- Drives T25 brake-disc bolts, 6 N m, from a folding tool's handle.
- Recess to ISO 10664: the tip may measure at most 4.43 mm over its lobes when finished.
- It swings on a smooth 6.8 mm sleeve, the datum, and must stay on it. 13 mm washers clamp it from both sides, with up to 5.5 mm between them.
- The tip has to stand 55 to 70 mm from the datum.
- Bolts sit deep between spokes, so the shank behind the tip must stay slim.
- Yearly need: 200,000. Exposed to water, grit and road salt.

The shank only has to be a little larger than the lobes, so it is 4.6 mm round wire of 42CrMo4. At 6 N m its shear stress is 16 x 6,000 / (π x 4.6³), about 315 MPa, low for hardened steel. The lobed tip is the weaker section and has to be proved by test.

The lobes are milled 4.40 mm across, 0.03 under the standard's limit, because plating adds about 0.02. They keep their full form for 6 mm, then the six flutes rise out of the wire over about 3 mm. Only a 0.1 mm step is left, at the lobes' crests, where the torque passes from tip to shank.

At the other end the wire curls 218 degrees round a 7 mm bore, and a 7.5 mm tail closes the eye to a gap the sleeve cannot pass. The tip stands 61 mm from the pivot.

The order is curl, mill, harden, then plate with nickel and chrome.

The part in FreeCAD (millimetres):

```python
"""Star driver."""

import FreeCAD as App
import Part
from FreeCAD import Vector
from math import atan2, cos, degrees, hypot, radians, sin, sqrt

PLATING = 0.03
EYE_D = 7  # also the holes of plates and washers
WRAP, TAIL, END_BREAK = 218, 7.5, 0.3
LONG_REACH = 61
STAR_D = 4.6
STAR_A, STAR_B, STAR_LOBE, STAR_L, RUNOUT_L = 4.43 - PLATING, 3.18 - PLATING, 0.32, 6, 3  # ISO 10664 T25


def polar(r, angle):
    return Vector(r * cos(radians(angle)), r * sin(radians(angle)), 0)


def curl_r(depth):
    """Centre-line radius of the eye in wire of that depth."""
    return (EYE_D + depth) / 2


def tip_plane(depth, reach):
    return App.Placement(
        Vector(reach, -curl_r(depth), 0),
        App.Rotation(Vector(0, 0, 1), Vector(0, -1, 0), Vector(1, 0, 0)),
    )


def round_wire(d, reach):
    """The shank lies along +x below the pivot, and the tail curls back over it."""
    r = curl_r(d)
    section = Part.Face(Part.Wire(Part.makeCircle(d / 2, Vector(0, -r, 0), Vector(1, 0, 0))))
    shank = section.extrude(Vector(reach, 0, 0))
    eye = section.revolve(Vector(0, 0, 0), Vector(0, 0, -1), WRAP)

    start, along = polar(r, -90 - WRAP), polar(1, 180 - WRAP)
    straight = TAIL - END_BREAK
    tail = Part.makeCylinder(d / 2, straight, start, along)
    end = Part.makeCone(d / 2, d / 2 - END_BREAK, END_BREAK, start + along * straight, along)
    return shank.multiFuse([eye, tail, end]).removeSplitter()


def star_arcs():
    """Radius and angle of the end of the lobe on +x, and the radius of the flute next to it."""
    a, b = STAR_A / 2 - STAR_LOBE, STAR_B / 2
    flute_r = (a * a + b * b - sqrt(3) * a * b - STAR_LOBE**2) / (2 * STAR_LOBE - 2 * b + sqrt(3) * a)
    lobe, flute = Vector(a, 0, 0), polar(b + flute_r, 30)
    end = lobe + (flute - lobe).normalize() * STAR_LOBE
    return hypot(end.x, end.y), degrees(atan2(end.y, end.x)), flute_r


tip = tip_plane(STAR_D, LONG_REACH)
end_r, end_angle, flute_r = star_arcs()
slope = Vector((STAR_D - STAR_B) / 2, 0, -RUNOUT_L)

# Everything around the star
arcs = []
for turn in range(0, 360, 60):
    lobe_start = polar(end_r, turn - end_angle)
    lobe_end = polar(end_r, turn + end_angle)
    flute_end = polar(end_r, turn + 60 - end_angle)
    arcs.append(Part.Arc(lobe_start, polar(STAR_A / 2, turn), lobe_end).toShape())
    arcs.append(Part.Arc(lobe_end, polar(STAR_B / 2, turn + 30), flute_end).toShape())
star = Part.Face(Part.Wire(arcs)).extrude(Vector(0, 0, -STAR_L))
around = Part.makeCylinder(STAR_D, STAR_L, Vector(0, 0, -STAR_L)).cut(star)
around.Placement = tip

# The flutes run out obliquely through the surface of the shank
runout = Part.Face(
    Part.Wire(Part.makeCircle(flute_r, Vector(STAR_B / 2 + flute_r, 0, -STAR_L), Vector(0, 0, 1)))
).extrude(slope * 1.2)

driver = round_wire(STAR_D, LONG_REACH).cut(around)
for angle in range(30, 390, 60):
    runout.Placement = tip * App.Placement(Vector(0, 0, 0), App.Rotation(Vector(0, 0, 1), angle))
    driver = driver.cut(runout)

result = driver
Part.show(result)
```
